- The service and charging panel in a mobile robot's tail. Positions are from the centre line, seen from behind, and heights from the ground.
- Opening in the white shell: 351.6 mm wide, from 56 to 156 mm.
- Spacers (M4) from the tail wall: 167 mm each side at 72 and 142; 54 mm each side at 74 and 98.
- Charging block: its raised part, 91.2 × 31.2 mm, passes through at height 86.
- Camera behind a glued window of 102 × 31 mm, height 132.
- Four 19 mm controls: 82 mm each side at 84 and 130.
- Fan, 128 left at 106: 56 mm bore, M4 screws on a 50 mm square.
- Main switch, 128 right at 106: lever frame 26 × 20 mm, M3 screws 38 × 48 mm apart.
- Hands and dock push on it daily. 200 a year.

Nearly everything here is a hole in the right place, so a flat, laser-cut sheet fits the job. It is 2 mm S235, powder coated white like the shell. The blank weighs only about 0.5 kg, so lighter metal would gain little.

The panel is 350 × 98.4 mm, which leaves 0.8 mm all round in its opening.

All eight spacer holes are 4.5 mm. The inner four stand behind the charging block's ends, so the dock's push passes to the tail wall and the sheet doesn't bend.

The block's window is 92 × 32 mm, 0.4 mm free on each side. The camera looks through a slot of 96 × 25 mm, which leaves a 3 mm ledge for gluing its window. Between the two openings 17.5 mm of steel remain.

The controls get 19.2 mm holes, which allow for the coating. The switch's opening is 27 × 21 mm.

The part in CadQuery (millimetres):

```python
"""Rear panel. x across, y the height above the floor."""

import cadquery as cq

SKIRT_Z = 56
SLOT_Z = 156
COVER_GAP = 0.8
WINDOW_W = 102
WINDOW_H = 31
WINDOW_LEDGE = 3
SHEET = 2
PANEL_W = 350
PANEL_HOLES = [(s * 167, z) for s in (1, -1) for z in (72, 142)]
REAR_EYE_Z = 132
BUTTON_X = 82
BUTTON_ZS = (130, 84)
BUTTON_HOLE = 19
BUTTONS = [(-s * BUTTON_X, z) for s in (1, -1) for z in BUTTON_ZS]        # power and reset on the robot's left, brake release and rescue socket on its right
FAN_X = 128
FAN_Z = 106
FAN_BORE = 56
FAN_HOLES = (50, 50)
BREAKER_HOLES = (38, 48)
LEVER = (26, 20)
BLOCK_Z = 86
BLOCK_HOLES = 108
BLOCK_WINDOW = (92, 32, 4)
POST_PITCH = 24
SIDES = (1, -1)


def grid(size, at=(0, 0)):
    """The four corners of a hole pattern."""
    return [(at[0] + a * size[0] / 2, at[1] + b * size[1] / 2) for a in SIDES for b in SIDES]


def rounded_plate(width, height, radius, at):
    """A plate of the sheet's thickness with rounded corners, centred on a point."""
    return (
        cq.Workplane("XY")
        .box(width, height, SHEET, centered=(True, True, False))
        .edges("|Z")
        .fillet(radius)
        .translate((at[0], at[1], 0))
    )


PANEL_POSTS = grid((BLOCK_HOLES, POST_PITCH), (0, BLOCK_Z))
FAN_SCREWS, BREAKER_SCREWS = grid(FAN_HOLES, (-FAN_X, FAN_Z)), grid(BREAKER_HOLES, (FAN_X, FAN_Z))

panel = (
    rounded_plate(PANEL_W, SLOT_Z - SKIRT_Z - 2 * COVER_GAP, 2, (0, (SKIRT_Z + SLOT_Z) / 2))
    .pushPoints(PANEL_HOLES + PANEL_POSTS + FAN_SCREWS)
    .circle(2.25)
    .cutBlind(SHEET)
    .pushPoints([(-FAN_X, FAN_Z)])
    .circle(FAN_BORE / 2)
    .cutBlind(SHEET)
    .cut(rounded_plate(LEVER[0] + 1, LEVER[1] + 1, 1, (FAN_X, FAN_Z)))
    .pushPoints(BREAKER_SCREWS)
    .circle(1.7)
    .cutBlind(SHEET)
    .pushPoints([(0, REAR_EYE_Z)])
    .slot2D(WINDOW_W - 2 * WINDOW_LEDGE, WINDOW_H - 2 * WINDOW_LEDGE)
    .cutBlind(SHEET)
    .cut(rounded_plate(*BLOCK_WINDOW, (0, BLOCK_Z)))
    .pushPoints(BUTTONS)
    .circle(BUTTON_HOLE / 2 + 0.1)
    .cutBlind(SHEET)
)

result = panel
```
